- One of two identical arms, joined at the heel, that form the spring and handle of wafer tweezers. 4,000 a year.
- Datum: x from the tool's front edge.
- Jaw: seats on the inner face, held by M2 countersunk screws at x = 19.9 and 28.7. One jaw's pocket is 6.7 mm wide, from x = 15.35 to 24.5.
- Twin arm: joined from x = 125 to 145. The arms stand 7.2° apart when open, each sprung 0.75° inward from its free angle.
- Locking sleeve: 11.5 mm wide inside, runs on the outer face between x = 32 and 67.5. Its barb, 3 mm wide and 0.7 mm high with a 45° front, must catch with its square back at x = 67.5. Its ledges, 8.6 mm apart, pass over the heel at assembly.
- Fingers press between x = 76 and 88. Each arm turns 0.7° to close, for 8 N at most. It must survive a 50 N pinch.
- Washed in water and isopropanol.

The arm must flex near the heel yet stay stiff under the sleeve. I use 1.5 mm 316L sheet, rolled half hard for the 50 N pinch, laser cut, bent and then milled.

From x = 103 to 121 the inner side is milled away to leave a 0.9 mm leaf with 3 mm run-out radii. Its rate is about 5,700 N mm/rad. Turning 0.75° + 0.7° takes 143 N mm, or 5.9 N at the rearmost finger position, 24 mm from the leaf's middle.

Bent only 3.6°, half the opening, the arm would sit in the sleeve with no preload. The heel therefore bends 0.75° further, to the free angle of 4.35°. It narrows to 8 mm to pass the ledges. The grip is 11 mm wide, 0.25 mm clear of the sleeve at each side, and the neck 6.4 mm for the pocket.

The barb's hole is 2 × 4.5 mm, with a 45° chamfer at its front for the barb to climb. Seventeen grooves, 0.25 mm deep, give grip; they start behind x = 69, so the sleeve's running face stays smooth.

The part in CadQuery (millimetres):

```python
"""Arm. Origin: the middle of the tip, on the inner face."""

from math import atan2, cos, radians, sin, tan
import cadquery as cq

LENGTH = 145  # the arms run on to a welded heel
ARM_W = 11
ARM_T, RIB_DEPTH = 1.5, 0.25
TIP_X, FLARE_X, SHOULDER_X = 15.5, 24.3, 30.3
NECK_W, TIP_R, SHOULDER_R = 6.4, 0.5, 2
RIB_END_X, RIB_PITCH, RIBS = 87.7, 1.1, 17  # all behind the faces on which the sleeve runs
TAPER_XS, TAPER_R, HEEL_W = (93, 117), 50, 8  # the heel passes between the sleeve's ledges
LEAF_XS, LEAF_T, RUNOUT_R = (103, 121), 0.9, 3  # thinned from the inside to a spring leaf
BEND_X, BEND_R = 125, 3
SLOPE, PRELOAD = 3.6, 0.75  # degrees: the arm against the heel in the sleeve, and how much further it is bent
CATCH_L, CATCH_W, CATCH_R, CATCH_CHAMFER = 2, 4.5, 0.5, 0.5  # the hole for the sleeve's barb
SCREW_XS = (19.9, 28.7)
CLEAR_D, SINK_D = 2.4, 4.4
FLOOR_END_X = 67.5


def at_x(body, x):
    """The upright edge at this station, off the midline."""
    return body.edges("|Z").filter(
        lambda e: e.Center().y > 0.01 and abs(e.Center().x + TIP_X - x) < 0.01
    )


def arm_blank():
    """Neck, flare, grip with the barb's hole, and narrow heel."""
    taper = atan2((ARM_W - HEEL_W) / 2, TAPER_XS[1] - TAPER_XS[0])
    run = TAPER_R * tan(taper / 2)  # from a taper's corner to the ends of its rounding
    dx, dy = run * cos(taper), run * sin(taper)
    half = (
        cq.Workplane("XY", origin=(-TIP_X, 0, -2 * ARM_T))
        .moveTo(TIP_X, 0)
        .lineTo(TIP_X, NECK_W / 2)
        .lineTo(FLARE_X, NECK_W / 2)
        .tangentArcPoint((SHOULDER_X, ARM_W / 2), relative=False)
        .lineTo(TAPER_XS[0] - run, ARM_W / 2)
        .tangentArcPoint((TAPER_XS[0] + dx, ARM_W / 2 - dy), relative=False)
        .lineTo(TAPER_XS[1] - dx, HEEL_W / 2 + dy)
        .tangentArcPoint((TAPER_XS[1] + run, HEEL_W / 2), relative=False)
        .lineTo(LENGTH - HEEL_W / 2, HEEL_W / 2)
        .radiusArc((LENGTH, 0), HEEL_W / 2)
        .close()
        .extrude(4.5 * ARM_T)  # past the end of the bent heel
    )
    half = at_x(half, SHOULDER_X).fillet(SHOULDER_R)
    half = at_x(half, TIP_X).fillet(TIP_R)
    catch = (
        cq.Workplane("XY", origin=(FLOOR_END_X - CATCH_L / 2 - TIP_X, 0, 0))
        .box(CATCH_L, CATCH_W, 6 * ARM_T)
        .edges("|Z")
        .fillet(CATCH_R)
    )
    return half.mirror("XZ", union=True).cut(catch)


slope = radians(SLOPE + PRELOAD)  # the free arm
heel_rise = (LENGTH - BEND_X) * tan(slope)
# From the bend's corners to the ends of their roundings
outer_run, inner_run = (BEND_R + ARM_T) * tan(slope / 2), BEND_R * tan(slope / 2)
side = cq.Workplane("XZ", origin=(-TIP_X, ARM_W, 0))
arm = (
    side.moveTo(TIP_X, 0)
    .lineTo(BEND_X - outer_run, 0)
    .tangentArcPoint((BEND_X + outer_run * cos(slope), outer_run * sin(slope)), relative=False)
    .lineTo(LENGTH, heel_rise)
    .lineTo(LENGTH, ARM_T + heel_rise)
    .lineTo(BEND_X + inner_run * cos(slope), ARM_T + inner_run * sin(slope))
    .tangentArcPoint((BEND_X - inner_run, ARM_T), relative=False)
    .lineTo(TIP_X, ARM_T)
    .close()
    .extrude(2 * ARM_W)
)

# Spring leaf
leaf = (
    side.pushPoints([(sum(LEAF_XS) / 2, ARM_T - LEAF_T - RUNOUT_R)])
    .slot2D(LEAF_XS[1] - LEAF_XS[0] + 2 * RUNOUT_R, 2 * RUNOUT_R)
    .extrude(2 * ARM_W)
)
# Grip ribs
ribs = (
    side.pushPoints([(RIB_END_X - i * RIB_PITCH, ARM_T) for i in range(RIBS)])
    .polygon(4, 2 * RIB_DEPTH)
    .extrude(2 * ARM_W)
)
arm = arm.cut(leaf).cut(ribs).intersect(arm_blank())

arm = (
    arm.copyWorkplane(cq.Workplane("XY", origin=(-TIP_X, 0, ARM_T)))
    .pushPoints([(x, 0) for x in SCREW_XS])
    .cskHole(CLEAR_D, SINK_D, 90)
)

# Chamfer that the barb climbs
catch_chamfer = (
    cq.Workplane("XY", origin=(FLOOR_END_X - CATCH_L + CATCH_R - TIP_X, 0, ARM_T))
    .slot2D(CATCH_W + 2 * CATCH_CHAMFER, 2 * (CATCH_R + CATCH_CHAMFER), 90)
    .extrude(-CATCH_CHAMFER, taper=45)
)

result = arm.cut(catch_chamfer)
```
